- Gas chamber of a laser cutting head, between the cover glass and the nozzle's ceramic holder.
- Datum: the joint with the barrel above, 60 mm across; depths downward. The barrel has four M3 threads at 26 mm radius, 20° either side of the y axis, and 3 mm dowels on it at ±25.5 mm.
- Nitrogen at 20 bar enters by an M6 fitting with a 13 mm spot face. The cover glass's face seal, 31.3 mm inside and 37.3 mm outside, bears on the joint face, and the gas within it pushes the cone down with 2.2 kN.
- The beam narrows evenly from 22 mm across, 130 mm before its focus. The focus is at 92 mm.
- Ceramic holder: 26 mm across, with a face O-ring, seated at 41 mm, held by an M32 × 1 ring nut. A 2 mm pin at y +9.8 clocks it, and its contact pad is at y −9.8.
- The pad's signal leaves by a 3 mm sleeved pin and a socket with an M5 stud.
- Spatter and heat. 200 a year.

The cone is a small pressure vessel with a beam through it. Turned 6061-T6 sheds heat and keeps joint, bore and holder seat on one axis. Two reamed dowel holes bring it back to the same place after cleaning. Dowels and screws also let it on half a turn round, so the M5 port must be kept on the −y side.

The chamber is 25 mm wide where the gas enters, then narrows to 13 mm from 21 mm depth. There the beam is 22 × 71/130 = 12 mm across, so it passes. The narrow part leaves metal for the signal's way: a 3 mm hole beside the bore, met by a blind M5 port from the side. The port stops about 1.3 mm short of the gas.

The flange is 5 mm thick with four screws, 550 N on each. A shallow 26.04 mm recess centres the ceramic, a blind pin hole sets its angle so that the pad meets the contact, and the M32 thread surrounds both. The outside tapers toward the nozzle, to keep clear of formed sheet.

CAD program (CadQuery, mm):

```python
"""Nozzle cone. The joint with the barrel is z = 0, and z runs down toward the nozzle."""

import math
import cadquery as cq

CLEARANCE = {3: 3.4}
LEAD_IN = 0.5
SLIP = 0.05  # a pair of dowels is tight in one piece, and the other is reamed so much over


def polar(radius, angle):
    return radius * math.cos(math.radians(angle)), radius * math.sin(math.radians(angle))


def turned(points, plane="XZ", origin=(0, 0, 0)):
    """A section of (diameter, height), revolved about the plane's y axis."""
    section = [(d / 2, height) for d, height in points]
    return cq.Workplane(plane, origin=origin).polyline(section).close().revolve(360, (0, 0), (0, 1))


PORT = 6
APERTURE = 25
BARREL_D = 60
CONE_SCREWS = [polar(26, angle) for angle in (70, 110, 250, 290)]
CONE_DOWELS = [(0, -25.5), (0, 25.5)]
CONE_PIN = (3, 10)
NUT_THREAD, CONE_END, CONE_FLANGE, CERAMIC, CERAMIC_PIN = 32, 41, 5, 26, (2, 6)  # cone, ring nut and nozzle taper as one
TOP = CONE_END + 2.5

outside = [
    (BARREL_D - 2 * LEAD_IN, 0),
    (BARREL_D, LEAD_IN),
    (BARREL_D, CONE_FLANGE - LEAD_IN),
    (BARREL_D - 2 * LEAD_IN, CONE_FLANGE),
    (46, CONE_FLANGE),
    (46, 22),
    (41, CONE_END - 10),
    (NUT_THREAD - 2, CONE_END - 10),
    (NUT_THREAD - 2, CONE_END - 7.5),
    (NUT_THREAD - 2 * LEAD_IN, CONE_END - 7.5),
    (NUT_THREAD, CONE_END - 7.5 + LEAD_IN),
    (NUT_THREAD, TOP - LEAD_IN),
    (NUT_THREAD - 2 * LEAD_IN, TOP),
]
bore = [
    (APERTURE + 2 * LEAD_IN, 0),
    (APERTURE, LEAD_IN),
    (APERTURE, 15),
    (13, 21),
    (13, CONE_END - LEAD_IN),
    (13 + 2 * LEAD_IN, CONE_END),
    (CERAMIC + 0.04, CONE_END),
    (CERAMIC + 0.04, TOP - LEAD_IN),
    (CERAMIC + 0.04 + 2 * LEAD_IN, TOP),
]
nozzle_cone = turned(outside + bore[::-1])

# screws and dowels
screws = cq.Workplane("XY").pushPoints(CONE_SCREWS).circle(CLEARANCE[3] / 2).extrude(CONE_FLANGE)
dowels = cq.Workplane("XY").pushPoints(CONE_DOWELS).circle((CONE_PIN[0] + SLIP) / 2).extrude(CONE_FLANGE)

# gas port, with its flat seat
GAS_PORT_TURN = -50
gas_seat = cq.Workplane("XZ", origin=(0, -22, 12)).circle(13 / 2).extrude(2)
gas_hole = cq.Workplane("XZ", origin=(0, -22, 12)).circle(PORT / 2).extrude(-11)
gas_port = gas_seat.union(gas_hole).rotate((0, 0, 0), (0, 0, 1), GAS_PORT_TURN)

# sensor socket, M5
SENSOR_LEVEL, CONTACT_AT = 24, (0, -9.8)
sensor_port = turned(
    [(0, -24), (13, -24), (13, -16), (5, -16), (5, -11), (4.2, -11), (4.2, -8.6), (0, -8.6 + 0.18 * 4.2)],
    "XY",
    (0, 0, SENSOR_LEVEL),
)  # blind: it stops short of the gas

# way of the contact pin
contact_way = turned(
    [(0, CONE_END), (3, CONE_END), (3, SENSOR_LEVEL), (0, SENSOR_LEVEL - 0.18 * 3)],
    origin=(*CONTACT_AT, 0),
)

# pin of the ceramic
ceramic_dowel = turned(
    [(0, 0), (CERAMIC_PIN[0], 0), (CERAMIC_PIN[0], -3), (1.8, -3), (1.8, -5), (0, -5 - 0.18 * 1.8)],
    origin=(0, -CONTACT_AT[1], CONE_END),
)

result = (
    nozzle_cone.cut(screws)
    .cut(dowels)
    .cut(gas_port)
    .cut(sensor_port)
    .cut(contact_way)
    .cut(ceramic_dowel)
)
```
